Our pump motor's mains coil needs a former that also insulates it from the iron. Use the centre of the coil core as datum.

The core is 15.48 mm high and 40 mm deep, and slides through after winding. The stator's legs stand 36 mm apart, one at each end of the coil. The stator's pole pieces lie 17 mm below the datum, the cover 17.2 mm above, and a plastic shield 29.1 mm in front.

It carries 1,080 turns of 0.355 mm enamelled wire, machine wound, with copper filling no more than 70% of the space. The coil runs at 230 V, and the path over the surface from winding to iron must be at least 2.5 mm. A cut-out limits the winding to about 130 °C. The material must be rated V-0. We wind 20,000 a year.

The copper comes to 1,080 × 0.099 = 107 mm². Between the legs there is room for a bobbin 35.6 mm long. With 1.4 mm cheeks, that leaves a winding space 32.8 mm long. Filled 5.1 mm deep it gives 167 mm², so copper takes 64% and the winding machine has some slack.

The cheeks stand 2.2 mm above the wire. Up that face and across the rim, the path to the legs is about 3.4 mm. The path to the pole pieces is shorter: up the face and over the gap below the rim, which at 0.75 mm is too narrow to break the path, it is 2.2 + 0.75 = 2.95 mm, or 2.6 mm if the bobbin tilts on the core and one end sits 0.35 mm low. Wire 5.7 mm deep would leave the cheeks only 1.6 mm proud and the path 2.35 mm long, which misses the required 2.5 mm by 0.15 mm. The bobbin can't stop the wire from standing higher, so the coil's drawing must limit it to 5.1 mm deep. The cheeks end 16.25 mm above and below the centre, inside the 17 mm available.

PA6-GF30 V0 meets the flame rating and stays stiff at the winding's temperature. The part is injection moulded, with two slides forming the winding space. The cheeks' inner faces lean outward by 0.6° so the slides can draw. The eye widens slightly toward both ends, which also leads the core in. The tube wall is about 1 mm, and its corners are rounded where the wire bends.

The part in build123d (millimetres):

```python
"""Bobbin. The origin is the centre of the coil core; z runs along the coil from leg to leg, and y is up."""

from math import radians, tan
from build123d import *

LONG_DRAFT = 0.6
STACK_L = 40
CORE_H = 15.5
BOBBIN_L, BOBBIN_WALL, CHEEK_T, CHEEK_PROUD, COIL_BUILD = 35.6, 1, 1.4, 2.2, 5.1  # the wire may lie no deeper than COIL_BUILD
EYE = (STACK_L + 0.6, CORE_H + 0.4)  # the bobbin's hole


def lean(depth, angle=LONG_DRAFT):
    return depth * tan(radians(angle))


def outline(*points, plane=Plane.XZ):
    """A closed figure through (u, v) or (u, v, corner radius)."""
    with BuildSketch(plane) as figure:
        Polygon(*[p[:2] for p in points], align=None)
        for p in points:
            if len(p) == 3:
                fillet(figure.vertices().sort_by_distance((p[0], p[1], 0))[0], p[2])
    return figure.sketch


x, y, end = EYE[0] / 2 + BOBBIN_WALL, EYE[1] / 2 + BOBBIN_WALL, BOBBIN_L / 2
reach = y + COIL_BUILD + CHEEK_PROUD
with BuildPart() as bobbin:
    with BuildSketch():
        RectangleRounded(2 * (x - y + reach), 2 * reach, 6)
    extrude(amount=end)
    extrude(outline((-reach, 0), (reach, 0), (reach, end - CHEEK_T + lean(reach)), (0, end - CHEEK_T), (-reach, end - CHEEK_T + lean(reach)), plane=Plane.YZ),
            STACK_L, both=True, mode=Mode.SUBTRACT)
    extrude(outline((x, 0), (x - lean(y), y, 1), (lean(y) - x, y, 1), (-x, 0), (lean(y) - x, -y, 1), (x - lean(y), -y, 1), plane=Plane.XY), end)
    with BuildSketch(Plane.XY.offset(end)):
        Rectangle(EYE[0] + 2 * lean(end) - 0.1, EYE[1] + 2 * lean(end) - 0.1)
    extrude(amount=-end, taper=LONG_DRAFT, mode=Mode.SUBTRACT)
    mirror(about=Plane.XY)

result = bobbin.part
```
